- Keeps the fixed axle of a track's hub motor from turning in the frame. One sits at each end of the axle.
- Datum: axle centre; x rearwards, z up.
- Axle: 12 mm across with two flats 10 mm apart, which lie at 30 degrees to x, rising rearwards.
- It lies on the inside of an aluminium side plate with 6.6 mm holes at (-58, 18), (-25, -34), (36, 24) and (-18, 28). M6 screws come through from outside, and nobody can reach behind them once the motor is in.
- At the inner end, the motor's 14 mm cable gland points through at (-32, -18.5), and a rubber grommet's 15.6 mm barb sits there too.
- Room between side plate and brake housing: 8 mm.
- Torque: up to 36 N m per motor, shared by two plates.
- Wet, salt and sand. 800 a year.

The flats decide the material. Each is 6.6 mm wide. With pressure rising towards its edges, 18 N m on a 6 mm plate gives 18,000 / 44 = about 410 MPa. Aluminium 6061 yields at about 275 MPa. Tempered 42CrMo4 yields at about 900 MPa and would even stand the full 36 N m on one plate.

The plate is laser cut from 6 mm sheet, which leaves 2 mm to the brake housing. The axle hole follows the double-D with 0.2 mm of play across the flats.

All four screw holes are tapped M6, so no nut is needed behind the plate. The farthest screw is 61 mm from the axle, so at 18 N m no screw sees more than about 150 N.

An 18 mm hole clears the gland by 2 mm all round and takes the grommet's barb. The outline simply joins these points with rounded corners. One shape serves both ends and both tracks. Zinc flake keeps off the salt.

The part in CadQuery (millimetres):

```python
"""Torque plate."""

from math import cos, radians, sin
import cadquery as cq


def toward(point, length, angle):
    return point[0] + length * cos(radians(angle)), point[1] + length * sin(radians(angle))


AXLE_D = 12
AXLE_FLATS = 10
GLAND_R = 37
TORQUE_T = 6
TORQUE_OUTLINE = [(-72, 25, 8), (-60, -22, 20), (-28, -48, 8), (20, -16, 14), (54, 32, 8), (-18, 39, 20)]  # about the axle
GUARD_SCREWS, TAIL_SCREW, NOSE_SCREW = [(-58, 18), (-25, -34)], (36, 24), (-18, 28)  # about the axle
LEAD_ANGLE = 210
LEAD_HOLE = 18
LEAD_AT = toward((0, 0), GLAND_R, LEAD_ANGLE)


def double_d(d, flats, angle, depth):
    """A cutter for a hole that keeps a shaft with two flats from turning."""
    return (
        cq.Workplane("XZ")
        .circle(d / 2 + 0.1)
        .extrude(depth, both=True)
        .intersect(
            cq.Workplane("XZ")
            .transformed(rotate=(0, 0, angle))
            .rect(2 * d, flats + 0.2)
            .extrude(depth, both=True)
        )
    )


TORQUE_SCREWS = [*GUARD_SCREWS, TAIL_SCREW, NOSE_SCREW]

plate = (
    cq.Workplane("XZ")
    .polyline([c[:2] for c in TORQUE_OUTLINE])
    .close()
    .extrude(TORQUE_T / 2, both=True)
)
for x, z, radius in TORQUE_OUTLINE:
    plate = plate.edges(cq.selectors.NearestToPointSelector((x, 0, z))).fillet(radius)

lead_hole = cq.Workplane("XZ").center(*LEAD_AT).circle(LEAD_HOLE / 2).extrude(TORQUE_T, both=True)
screw_holes = cq.Workplane("XZ").pushPoints(TORQUE_SCREWS).circle(6 / 2).extrude(TORQUE_T, both=True)

result = (
    plate
    .cut(double_d(AXLE_D, AXLE_FLATS, LEAD_ANGLE, TORQUE_T))
    .cut(lead_hole)
    .cut(screw_holes)
)
```
